Keep falling particles off the wafers in a cassette, and let the operator see the top one. Datum: seating edge for height, centre of the cassette for x (forward) and y.

The piece is carried on all four edges at height 165. Side plates have grooves 5 high with floors at y=±190.7. Bars at front and rear have grooves 3.5 high with floors at x=±186. A bridge crosses above, underside at 172. The top frame's upper face is at 151.2.

At x=88 a locking comb, 13 wide, passes up through this level just outside y=183.7. For service it is leaned inward by up to 6 and drawn out upward.

A hand may rest on the piece with 50 N and must not push it onto the frame. It is washed in water and dried at 60 °C; its aluminium neighbours are assembled at 20 °C. 600 a year.

It has to be clear and flat, so I rout it from cast acrylic sheet. The front and rear grooves allow 3 mm, and I use all of it against the hand. As a square plate supported on its edges, with a stiffness of 3000 x 27/(12 x 0.86) = 7,850 N·mm, it bends 0.0116 x 50 x 371²/7,850 = 10.2 under 50 N at the centre. The frame is 13.8 below. At 2 mm thick the same sum gives more than three times as much.

Cast sheet sold as 3 mm can measure anything from 2.3 to 3.7. Above 3.5 it does not enter the front and rear grooves, and at 2.3 it bends 22.6 by the same sum, onto the frame. So I order it at 2.8 to 3.4 thick and measure each sheet before routing. At 2.8 it bends 12.5, which still clears the frame.

The sheet is 371 x 380.4, which leaves 0.5 at every edge. Warmed by 40 degrees, it outgrows the aluminium by 0.72 across its width, and 1.0 is free.

A notch 20 wide, cut in to y=177.7, clears the comb and gives it the 6 mm it needs to lean in and come out. All corners are rounded at 3.5, so a crack has no sharp corner to start from.

The part in OpenSCAD (millimetres):

```openscad
// Top cover. z = 0 is its underside, at height 165 in the cassette.

$fn = 96;

LENGTH = 389;
WIDTH = 391.4;
SIDE_T = 12;
END = LENGTH / 2;
INNER = WIDTH / 2 - SIDE_T;
SLOT_DEPTH = 7;
ROOT = INNER + SLOT_DEPTH;
COMB_X = 88;
TIE_W = 12;
TIE_GROOVE_DEPTH = 3.5;
COVER_T = 3;
COVER_GAP = 0.5;  // the gap lets the acrylic grow when warm or wet
COVER_R = 3.5;
COVER_NOTCH_W = 20;  // the unscrewed comb leans in and is drawn out here
COVER_NOTCH_IN = 6;

// Rounds the outer and inner corners of a 2D shape.
module rounded(radius) {
    offset(r = radius) offset(delta = -radius)
        offset(r = -radius) offset(delta = radius)
            children();
}

module top_cover_outline() {
    x = END - TIE_W + TIE_GROOVE_DEPTH - COVER_GAP;
    y = ROOT - COVER_GAP;
    rear = COMB_X - COVER_NOTCH_W / 2;
    front = COMB_X + COVER_NOTCH_W / 2;
    notch = INNER - COVER_NOTCH_IN;
    polygon([
        [-x, -y], [x, -y], [x, y], [front, y],
        [front, notch], [rear, notch], [rear, y], [-x, y]
    ]);
}

module cover() {
    linear_extrude(COVER_T)
        rounded(COVER_R)
            top_cover_outline();
}

cover();
```
